Turned 90° clockwise, seen from above, by a lever below, this cam spreads the sprung tails of two clamp arms, presses each with about 45 N and must then stay shut by itself. Heights are from the base plate's top, on the cam's axis: the tails are 9.5 mm high, their faces 4 mm from the axis when open, and 7.45 mm from it and leaning 6°, closer together toward the jaws, when a neck is held, with about 230 N/mm of stiffness and 0.05 mm of play; two bushes of 8 mm bore reach from 0.1 to 15.3 mm below, the upper with a 15 mm flange; and the lever's hub, 5.8 mm long, has a 6.5 mm hole with a flat 2.8 mm from the axis, on the right-hand tail's side when open, seen from above with the jaws ahead, and is clamped by an M4 × 8 screw on a 0.8 mm washer. Switching takes up to 0.6 N m, in daily spray without grease, and 2,000 cams are needed a year.

Force on the tails fixes the width across the ends: 15.4 mm puts each end 7.7 mm from the axis, 0.25 mm past the tail's face. Less 0.05 mm of play, 0.2 × 230 gives about 46 N. The sides are 8 mm apart, to suit the open tails.

To stay shut, each end has a flat 1 mm wide, leaning 6° like the tail. Round corners of 3 and 3.9 mm make a crest about 0.03 mm higher on both sides of it, which the cam must climb to leave.

Stainless 316 bar is turned for the shaft and milled for the head, then polished, as it rubs dry on plastic. A 14 mm foot runs on the bush's flange, while the ends clear the plate by 0.4 mm.

The shaft is 7.95 mm. Below its shoulder, a flatted stub 5.5 mm long clocks the hub; being shorter than the hub, it lets the screw clamp the hub on the shoulder.

The part in CadQuery (millimetres):

```python
"""Cam."""

from math import cos, radians, tan
import cadquery as cq

GRIP_ANGLE = 6  # each arm, from open to its seat on the neck; the rest of the cam's lift takes up the play and bends bar and arm
BUSH_SUNK = 0.1
BUSH_FLANGE_T = 1
HOUSING_END = -14.3
CAM_WIDTH, CAM_ACROSS_FLATS, CAM_EDGE_R = 8, 15.4, 1  # they set the lift that suits the neck and the spring bars
CAM_END_RADII = (3, 3.9)  # of each round end; between them a flat 1 wide lies on the spring bar and holds the clamp shut
CAM_FOOT_D, CAM_RELIEF = 14, 0.5  # the foot runs on the bush's flange; the ends clear the plate
SHAFT_D, SHAFT_CHAMFER, SHOULDER_CHAMFER, SHAFT_FLOAT = 7.95, 0.3, 0.1, 0.2
SHAFT_SHOULDER = HOUSING_END - BUSH_FLANGE_T - SHAFT_FLOAT
STUB_D, STUB_FLAT, STUB_LENGTH, STUB_PLAY = 6.5, 2.8, 5.5, 0.03  # the flat, from the axis, clocks the lever's hub
SHAFT_END = SHAFT_SHOULDER - STUB_LENGTH
END_THREAD_DEPTH, END_HOLE_DEPTH, DRILL_POINT = 9, 11.5, 140
END_SCREW_D = 4
END_SCREW_PITCH = 0.7
ARM_T = 9.5


def tapped_hole(diameter, pitch, thread_depth, hole_depth):
    """The room of a blind tapped hole that runs down from the origin."""
    core_r = (diameter - pitch) / 2
    return (
        cq.Workplane("XZ")
        .polyline([
            (0, 0), (0, -hole_depth - core_r / tan(radians(DRILL_POINT / 2))), (core_r, -hole_depth),
            (core_r, -thread_depth), (diameter / 2, -thread_depth), (diameter / 2, 0)])
        .close()
        .revolve(360, (0, 0, 0), (0, 1, 0))
    )


def cam_outline():
    """A bar with round ends; their flats lean by the arms' angle, so that both lie on the spring bars when a neck is held."""
    middle, lean = CAM_ACROSS_FLATS / 2 / cos(radians(GRIP_ANGLE)), tan(radians(GRIP_ANGLE))
    end = [(x, middle + x * lean) for x in (CAM_WIDTH / 2, -CAM_WIDTH / 2)]
    corners = end + [(x, -y) for x, y in reversed(end)]
    return (
        cq.Sketch()
        .polygon(corners + corners[:1])
        .vertices("<X").fillet(CAM_END_RADII[0])
        .reset()
        .vertices(">X").fillet(CAM_END_RADII[1])
        .reset()
    )


cam = (
    cq.Workplane("XY", origin=(0, 0, -BUSH_SUNK))
    .placeSketch(cam_outline())
    .extrude(ARM_T + BUSH_SUNK)
    .faces(">Z").edges().fillet(CAM_EDGE_R)
)
relief = (
    cq.Workplane("XY", origin=(0, 0, -BUSH_SUNK))
    .circle(CAM_ACROSS_FLATS)
    .circle(CAM_FOOT_D / 2)
    .extrude(CAM_RELIEF)
)
cam = cam.cut(relief)

# Shaft, and the stub for the lever's hub
shaft = (
    cq.Workplane("XY", origin=(0, 0, SHAFT_SHOULDER))
    .circle(SHAFT_D / 2)
    .extrude(-SHAFT_SHOULDER)
    .faces("<Z").edges().chamfer(SHOULDER_CHAMFER)
)
stub = (
    cq.Workplane("XY", origin=(0, 0, SHAFT_END))
    .circle((STUB_D - STUB_PLAY) / 2)
    .extrude(STUB_LENGTH)
    .faces("<Z").edges().chamfer(SHAFT_CHAMFER)
)
flat = (
    cq.Workplane("XY", origin=(STUB_FLAT - STUB_PLAY / 2, 0, SHAFT_END))
    .box(SHAFT_D, SHAFT_D, STUB_LENGTH, centered=(False, True, False))
)
end_hole = (
    tapped_hole(END_SCREW_D, END_SCREW_PITCH, END_THREAD_DEPTH, END_HOLE_DEPTH)
    .rotate((0, 0, 0), (1, 0, 0), 180)
    .translate((0, 0, SHAFT_END))
)

result = cam.union(shaft).union(stub.cut(flat)).cut(end_hole)
```
